At the centre of a compact turbomolecular pump's inlet, a magnet carrier needs a fixed support that blocks little of the 98 mm gas passage, in clean high vacuum and through bakes at 80 °C. Heights count from a ledge where the aluminium casing's bore steps from 98 up to 100 mm: the customer's centring ring lies against the wall from 6.5 mm up, the flange face is at 11 mm, and a 48 mm ring spins 2 mm below. The carrier hangs underneath, with a 16 mm guide bore from 1 to 7 mm down, an M14 x 1 thread from 7 to 15.6 mm and a floor at 17.2 mm; it pulls down with 40 N, its height is set by turning to tenths of a millimetre and must then be locked from the inlet, on 1,500 pumps a year.

The support has to be stiff yet leave the gas a way past. Three arms, 5.5 to 6 mm wide, cover about 4 of the 57 cm² outside the spinning ring.

Each arm carries 13 N. At 8 mm deep it bends about 13.3 x 38³ / (3 x 71,000 x 235) = 0.015 mm. At 4 mm it would bend eight times as far, 0.12 mm, more than the tenth to which the carrier's height is set. Only the tips thin to 4 mm, because full-depth tips would stand where the centring ring sits.

It is turned and milled from 7075-T6, then nickel-plated. The tips measure 100.1 mm and are shrunk into the 100 mm bore. Warming the casing by 70 K opens it by 100 x 0.000023 x 70 = 0.16 mm, enough to drop the spider in. Both parts are aluminium, so the grip lasts through a bake.

A 15.96 mm pilot centres the carrier above the M14 thread. An M6 thread through the middle takes a set screw that presses on the carrier's floor and jams its thread.

The part in build123d (millimetres):

```python
"""Spider."""

from build123d import *

BREAK, LEAD_IN, RELIEF = 0.3, 0.7, 2
WIDE_SHRINK = 0.1
SLIP = 0.04
INLET_D = 100
ARMS = 3
ARM_W = 5.5
ARM_TIP_W = 6
ARM_H = 8
ARM_TIP_H = 4
SLOPE_FROM_D = 63
SLOPE_TO_D = 91
SPIDER_HUB_D = 21.5
SPIDER_BLEND = 10
LOCK_D = 6
POST_D, POST_PILOT, POST_THREAD, POST_L, LOCK_CLEAR, LOCK_THREAD = 16, 6, 14, 14, 6.6, 12  # M14 x 1
POST_NECK_D = POST_THREAD - 1.4
SPIDER = (
    [(POST_THREAD, -POST_L, LEAD_IN), (POST_THREAD, -POST_PILOT - RELIEF), (POST_NECK_D, -POST_PILOT - RELIEF), (POST_NECK_D, -POST_PILOT),
     (POST_D - SLIP, -POST_PILOT, BREAK), (POST_D - SLIP, 0), (INLET_D + WIDE_SHRINK, 0, BREAK), (INLET_D + WIDE_SHRINK, ARM_TIP_H),
     (SLOPE_TO_D, ARM_TIP_H), (SLOPE_FROM_D, ARM_H)],
    [(LOCK_CLEAR, -POST_L), (LOCK_CLEAR, ARM_H - LOCK_THREAD), (LOCK_D, ARM_H - LOCK_THREAD), (LOCK_D, ARM_H)])


def half_section(outside, inside):
    corners = outside + inside[::-1]
    with BuildSketch(Plane.XZ) as half:
        Polygon(*[(d / 2, z) for d, z, *_ in corners], align=None)
        for d, z, size in (corner for corner in corners if len(corner) == 3):
            chamfer(half.vertices().sort_by_distance((d / 2, z))[0], size)
    return half.sketch


def spider_outline():
    flank = [(0, ARM_W / 2), (SLOPE_FROM_D / 2, ARM_W / 2), (INLET_D / 2 + 1, ARM_TIP_W / 2)]
    with BuildSketch() as outline:
        Circle(SPIDER_HUB_D / 2)
        with PolarLocations(0, ARMS):
            Polygon(*[(x, -y) for x, y in flank], *flank[::-1], align=None)
        fillet(outline.vertices().sort_by_distance((0, 0))[:2 * ARMS], SPIDER_BLEND)
    return outline.sketch


with BuildPart() as spider:
    revolve(half_section(*SPIDER))
    extrude(spider_outline(), POST_L, both=True, mode=Mode.INTERSECT)

result = spider.part
```
